A sliding service door in a machine cabin runs against rubber buffers when it opens, one at its head and one at its foot. Each needs a holder.

- Holder's base: the flat face of a mild steel frame tube, 60 mm wide.
- Buffer: 30 across and 30 long, with an M8 stud 20 long. Its axis is parallel to the tube and 50 from its face.
- The door weighs at most 35 kg and is pushed at 0.5 m/s, which is 4.4 J. The buffer gives 10 mm, so one holder alone may take 2 × 4.4 / 0.010 = 880 N along the buffer's axis.
- The worn buffer must be replaceable; the holder stays for good.
- Indoors, with dry dust.
- 48 holders a year.

880 N on a 50 mm lever gives 44,000 N mm where the holder joins the tube. A flat tab 30 wide and 8 thick has a section of 30 × 8² / 6 = 320 mm³ there, so it sees 138 MPa. At 6 mm it would be 244, past the yield of S235.

So the part is one flat of 8 mm mild steel, laser-cut, 30 × 65, and welded to the tube by its square end. It is as wide as the buffer, which backs the rubber fully, and its free corners are rounded to 5. The M8 thread lies 50 from the welded end and goes right through. The buffer's stud screws in by hand and needs no nut; the thread is masked from paint.

The part in FreeCAD (millimetres):

```python
"""Door stop. The origin is on the buffer's axis; the end at y = -50 is welded to the tube's face, and the buffer sits on the face z = 8."""

import FreeCAD as App
import Part
from FreeCAD import Vector

DOOR_BUFFER = 30
DOOR_BUFFER_STUD = 8
DOOR_STOP_REACH = 50
DOOR_STOP_THICK = 8

half = DOOR_BUFFER / 2

plate = Part.makeBox(DOOR_BUFFER, DOOR_STOP_REACH + half, DOOR_STOP_THICK, Vector(-half, -DOOR_STOP_REACH, 0))
corners = [e for e in plate.Edges
           if abs(e.CenterOfMass.y - half) < 0.01 and abs(abs(e.CenterOfMass.x) - half) < 0.01]
plate = plate.makeFillet(5, corners)

hole = Part.makeCylinder(DOOR_BUFFER_STUD / 2, DOOR_STOP_THICK + 2, Vector(0, 0, -1))

result = plate.cut(hole)
Part.show(result)
```
